A weld head carries its two wire spools on an aluminium arm, and this piece joins that arm to the head's welded steel box. We need 12 a year.

- Box: its side face is flat, 101.6 wide and 281 high, mild steel, 4.8 wall. Measure from this face.
- Arm: a plate 9.5 thick, square to the box's face, starting 16 from it. It lies flat on the piece, 68.2 from the face's upright edge on the arm's side.
- Arm's threads: four M8, at 38.7 and 68.7 from the box and 48 above and below a line 10.5 over the box's middle. Screws go in from the piece's side.
- Load: about 400 N, 230 from the box's face and up to 90 to one side of the arm. The head swings, so it can point any way parallel to the arm's plate.
- Workshop air, some spatter.

The load mostly asks for stiffness, and the box is mild steel, so I weld on a plain S235 plate. It is laser-cut, 12.7 thick, 130 high and 90 long, with no bends.

At the weld the plate carries 400 x 0.23 = 92 N m in its own plane, only 2.6 MPa over a 130 mm height. The sideways offset is harder on it: 400 x 0.09 = 36 N m across the thickness gives about 10 MPa. That is why I keep it thick and do without ribs, which would be in the way of the screws.

The four holes are 9 mm clearance, since the threads are in the arm. At 130 high, the plate leaves 17 from the outer holes' centres to its edges, and the box's face leaves room above and below for the weld. The two free corners are rounded to 8. The plate is painted with the box, but the arm's seat stays bare, so that the arm clamps metal to metal.

The part in build123d (millimetres):

```python
"""Arm lug."""

from build123d import *

Z = (0, 0, 1)
ON = (Align.CENTER, Align.CENTER, Align.MIN)
CUT = Mode.SUBTRACT
CLEAR = {3: 3.4, 4: 4.5, 5: 5.5, 6: 6.6, 8: 9, 10: 11, 12: 13.5}
PLATE_T = 12.7
SWIVEL_Y = 286
BOX_W = 120.65
ARM_SCREWS, LUG_H, LUG_L = [(y, z) for y in (385, 415) for z in (-48, 48)], 130, 90  # lug


def outline(points, plane=Plane.XY):
    """A sketch through corners; a third number rounds its corner."""
    with BuildSketch(plane) as sketch:
        Polygon(*[p[:2] for p in points], align=None)
        for p in points:
            if len(p) > 2:
                fillet(sketch.vertices().sort_by_distance((p[0], p[1], 0))[0], p[2])
    return sketch.sketch


def boss(spots, way, d, length, mode=Mode.ADD):
    with Locations(*[Plane(p, z_dir=way).location for p in spots]):
        Cylinder(d / 2, length, align=ON, mode=mode)


def hole(spots, way, d, depth):
    boss(spots, way, d, depth, CUT)


root = SWIVEL_Y + BOX_W / 2
with BuildPart() as part:
    extrude(outline([(0, -LUG_H / 2), (LUG_L, -LUG_H / 2, 8), (LUG_L, LUG_H / 2, 8), (0, LUG_H / 2)]), PLATE_T)
    hole([(y - root, z, 0) for y, z in ARM_SCREWS], Z, CLEAR[8], PLATE_T)

result = part.part
```
